Each arm of a quadcopter is a 35 mm tube lying in two lower clamp halves, and this part closes one of them from above. With the tube's axis as datum, the lower half ends 0.2 mm below it and has an M4 thread 21.5 mm to either side. A flat deck rests 20 mm above the axis and is held by M3 screws 13 mm to either side. The arm must stay clamped when the deck is taken off. At full thrust the tube pushes up with 935 N. Make 800 a year.

The cap has to hold the tube by itself and also carry the deck, so it gets two pairs of holes. Two M4 screws pull it down. Each takes 935 / 2 = 470 N, which is 53 MPa on an M4 thread's stress area. Their heads would lift the deck, so they sit in counterbores 7.5 mm wide and 5 mm deep. The M3 threads for the deck go right through, and above the tube they still have about 8 mm of metal.

The block is 53 mm wide and 10 mm along the tube, in 6061-T6. Its lower faces stop 0.2 mm above the axis. With the half below, that leaves a gap of 0.4 mm, so the screws squeeze the tube and not metal on metal. Over the tube's crown 2.5 mm remains.

The outline is the same all the way through, so it is profiled from plate on a carrier and faced. The holes all come from the top.

The part in FreeCAD (millimetres):

```python
"""Clamp cap."""

import FreeCAD as App
import Part
from FreeCAD import Vector

CLEAR = {2: 2.4, 2.5: 2.9, 3: 3.4, 4: 4.5}
FRAME_H = 40
CLAMP_W = 53
CLAMP_L = 10
CLAMP_BOLT = 21.5
CLAMP_GAP = 0.4
CAP_SEAT = (7.5, 5)
DECK_SCREW = 13
TUBE_D = 35


def clamp_half():
    """The outline of half a clamp; the tube's axis is z."""
    half = Part.makePlane(CLAMP_W, (FRAME_H - CLAMP_GAP) / 2, Vector(-CLAMP_W / 2, CLAMP_GAP / 2, 0))
    tube = Part.Face(Part.Wire(Part.makeCircle(TUBE_D / 2)))
    return half.cut(tube).Faces[0]


def on_clamp_face(*offsets):
    return [Vector(x, FRAME_H / 2, 0) for x in offsets]


def make_clamp_cap():
    """Holds its arm by screws of its own; the deck is screwed on top."""
    cap = clamp_half().translated(Vector(0, 0, -CLAMP_L / 2)).extrude(Vector(0, 0, CLAMP_L))
    down = Vector(0, -1, 0)
    holes = []
    for p in on_clamp_face(-CLAMP_BOLT, CLAMP_BOLT):
        holes.append(Part.makeCylinder(CLEAR[4] / 2, FRAME_H / 2, p, down))
        holes.append(Part.makeCylinder(CAP_SEAT[0] / 2, CAP_SEAT[1], p, down))
    for p in on_clamp_face(-DECK_SCREW, DECK_SCREW):
        holes.append(Part.makeCylinder(3 / 2, FRAME_H / 2, p, down))
    for hole in holes:
        cap = cap.cut(hole)
    return cap


result = make_clamp_cap()
Part.show(result)
```
